Pairs of flat jaws enter slots in a bin's rim, spread, and lift the bin. Datum: a jaw's pivot.

- Pivots: 5 mm shoulder screws, 16 mm apart in a pair
- A sliding bar moves 2 mm and drives each jaw by a 3 mm pin, 11 mm above the pivot on one jaw of a pair and 11 mm below it on the other
- Slots are 34 to 40 mm long; the rim's underside lies about 46 mm below the pivots when the gripper rests on the bin
- Each pair carries 83 N, at worst on one jaw
- Room for thickness: 4.1 mm between rail and bar
- The gripper may come down slightly off the slot
- Dusty, no lubrication; 3,200 a year, preferably all alike

A 2 mm push at 11 mm swings a jaw by 10.5 degrees. To turn that into enough spread the jaw must be long: 57.5 mm below its pivot. A shut pair is 27 mm wide and drops easily into a 34 mm slot. Spread, the toes span about 46 mm and catch 3 mm at each end of the longest slot.

The jaws are laser-cut from 4 mm stainless 304, which needs no coating to wear off. The weakest place is the 5.5 mm neck above the toe. With all 83 N on one jaw, 10 mm aside, it sees about 45 MPa.

Each jaw has a pin hole above and below the pivot, so turning the piece over makes the other hand and one part serves all places. The holes are reamed, 2.97 mm for the pressed pin. The tip is bevelled on both faces, 1.2 mm deep at 20 degrees, to find the slot.

The part in CadQuery (millimetres):

```python
"""Jaw."""

import math
import cadquery as cq

FRAME_Z = 372
FRAME_TOP = 406
FRAME_T = 2.5
BOTTOM_T = 1.5
FRAME_IN, BOTTOM_IN = FRAME_TOP - FRAME_T, FRAME_Z + BOTTOM_T
PIVOT_Z = (FRAME_IN + BOTTOM_IN) / 2
JAW_APART = 8
JAW_T = 4
JAW_ARM = 11
JAW_L = 57.5
PIVOT_D = 5
JAW_PIN = 3
JAW_ROOT, JAW_NECK, JAW_TOE, TOE_H = 13.5, 6, 13.5, 5  # half widths of a shut pair; spread, the shanks span 33 and the toes 46, for slots of 34 to 40
JAW_BEVEL, JAW_BEVEL_ANGLE = 1.2, 20  # leads the tip into the bin's slot
JAW_PIN_SEAT = JAW_PIN - 0.03  # press fit

JAW_LOBE = 3.6

inner, root, neck, toe = 0.5 - JAW_APART, JAW_ROOT - JAW_APART, JAW_NECK - JAW_APART, JAW_TOE - JAW_APART
jaw = (
    cq.Workplane("XY")
    .polyline([
        (-JAW_LOBE, JAW_ARM), (inner, 2), (inner, 1 - JAW_L), (inner + 1, -JAW_L), (toe - 2, -JAW_L), (toe, 2 - JAW_L), (toe, TOE_H - JAW_L),
        (neck, TOE_H - JAW_L), (root, FRAME_Z - PIVOT_Z), (root, -2), (JAW_LOBE, JAW_ARM),
    ])
    .threePointArc((0, JAW_ARM + JAW_LOBE), (-JAW_LOBE, JAW_ARM))
    .close()
    .extrude(JAW_T)
)
jaw = jaw.cut(cq.Workplane("XY").circle((PIVOT_D + 0.1) / 2).extrude(JAW_T))
jaw = jaw.cut(
    cq.Workplane("XY")
    .pushPoints([(0, JAW_ARM), (0, -JAW_ARM)])  # the pin goes above or below the pivot
    .circle(JAW_PIN_SEAT / 2)
    .extrude(JAW_T)
)

for face, inward in ((0, JAW_BEVEL), (JAW_T, -JAW_BEVEL)):
    bevel = (
        cq.Workplane("YZ")
        .polyline([(-JAW_L, face), (-JAW_L, face + inward), (JAW_BEVEL / math.tan(math.radians(JAW_BEVEL_ANGLE)) - JAW_L, face)])
        .close()
        .extrude(JAW_ROOT, both=True)
    )
    jaw = jaw.cut(bevel)

result = jaw
```
